Background: a springy landing gear strip is screwed up into a recess in the belly of a model aircraft. The shell there is plastic, 0.9 mm thick. This part lies inside the pod, over the recess, and spreads the load.

Datum: the middle of the recess's inner roof; x aft, y sideways, z up (mm).

- The roof is flat. The recess's inner walls drop away at x ±21.5.
- Two M4 screws come up at y ±20, and must be tightened from outside with nobody holding anything inside.
- A landing on one wheel pulls down with up to 300 N at one screw.
- A plywood payload floor lies at z 18.6 and needs support here. It can press with 90 N.
- It has to stay in place when the gear is taken off.
- Yearly need: 4,000.

A 300 N pull would draw a screw through 0.9 mm of shell, so the seat puts a 2 mm nylon plate, 46.4 × 52 mm, behind it. Nylon takes the knocks of landing without cracking.

Each screw has a 12 mm boss with a hexagon pocket for a lock nut. The nut is glued in and cannot turn, so the gear is fitted from outside alone. The nut's chamfered face bears on a ring from the 4.5 mm hole out to 5.9 mm at the least, which is 11.4 mm². Under the nut the pressure is 300 N / 11.4 mm² = 26 MPa; damp nylon yields at about 45 MPa.

Two lips, 3 mm deep, reach down outside the recess's walls and keep the plate from shifting fore and aft. The plate is glued to the roof, so it stays in place when the gear is taken off. Two ribs, 1.6 mm thick at the foot and 44 mm long, rise to z 18.6 and prop the payload floor. They run crosswise, which also stiffens the plate along the line between the screws. They do not stiffen it fore and aft, and there the plate alone would be too weak. It carries the 300 N to the roof's edges, 20 mm ahead of the screw and behind it, so at the boss's edge it would be bent by 150 N × 14 mm = 2,100 N·mm. The half of the plate round that screw, 26 × 2 mm, has a section modulus of 17.3 mm³: the stress would be 121 MPa, and damp nylon yields at about 45 MPa. So each boss has two more ribs along its sides, at y ±15 and ±25, from x -20 to 20, 1.6 mm thick at the foot and 12 mm high above the plate. The bending is then worst at the screw itself, 150 N × 20 mm = 3,000 N·mm. Less the screw's hole, that half of the plate and its two ribs have a section modulus of about 135 mm³, which brings the stress down to about 22 MPa. Everything above the plate draws upward, and the lips draw down.

The model, in build123d:

```python
"""Gear seat. Its lips straddle the gear recess inside the pod. It holds two nuts and props the payload tray"""

import math
from build123d import *

WALL = 0.9
GEAR_W = 40
GEAR_TOP = 109.5
GEAR_SCREW_Y = 20
GEAR_SEAT = (46.4, 52, 2)
GEAR_SEAT_LIP = (1.5, 3)
GEAR_HOLE = 4.5
TRAY_Z = 129


def tan(degrees):
    return math.tan(math.radians(degrees))


def block(x0, x1, y0, y1, z0, z1):
    return Solid.make_box(abs(x1 - x0), abs(y1 - y0), abs(z1 - z0), Plane((min(x0, x1), min(y0, y1), min(z0, z1))))


def wedge(x0, x1, y0, y1, z0, z1, draft=1.0):
    """A block that narrows from z0 to z1."""
    d = abs(z1 - z0) * tan(draft)
    (x0, x1), (y0, y1) = sorted((x0, x1)), sorted((y0, y1))
    return Solid.make_loft([Wire.make_polygon([(x0 + e, y0 + e, z), (x1 - e, y0 + e, z), (x1 - e, y1 - e, z), (x0 + e, y1 - e, z)]) for z, e in ((z0, 0), (z1, d))], ruled=True)


(length, width, t), (lip, deep) = GEAR_SEAT, GEAR_SEAT_LIP
height = TRAY_Z - GEAR_TOP - WALL
with BuildPart() as seat:
    with BuildSketch():
        RectangleRounded(length, width, 4)
    extrude(amount=t)
    for side in (1, -1):
        x = side * (GEAR_W / 2 - 4)
        add([wedge(x - 0.8, x + 0.8, -width / 2 + 4, width / 2 - 4, t, height, 0.6), block(side * length / 2, side * (length / 2 - lip), -width / 2 + 4, width / 2 - 4, 0, -deep)])
    with BuildSketch(Plane.XY.offset(t)):
        with GridLocations(1, 2 * GEAR_SCREW_Y, 1, 2):
            Circle(6)
            RegularPolygon(7.15 / 2, 6, major_radius=False, mode=Mode.SUBTRACT)  # an M4 lock nut is glued in
    extrude(amount=3)
    # Ribs beside each boss carry its screw's pull to the recess's edges
    add([wedge(-GEAR_W / 2, GEAR_W / 2, y - 0.8, y + 0.8, t, t + 12, 0.6) for screw_y in (GEAR_SCREW_Y, -GEAR_SCREW_Y) for y in (screw_y - 5, screw_y + 5)])
    with Locations(*[(0, side * GEAR_SCREW_Y, t) for side in (1, -1)]):
        Hole(GEAR_HOLE / 2)

result = seat.part
```
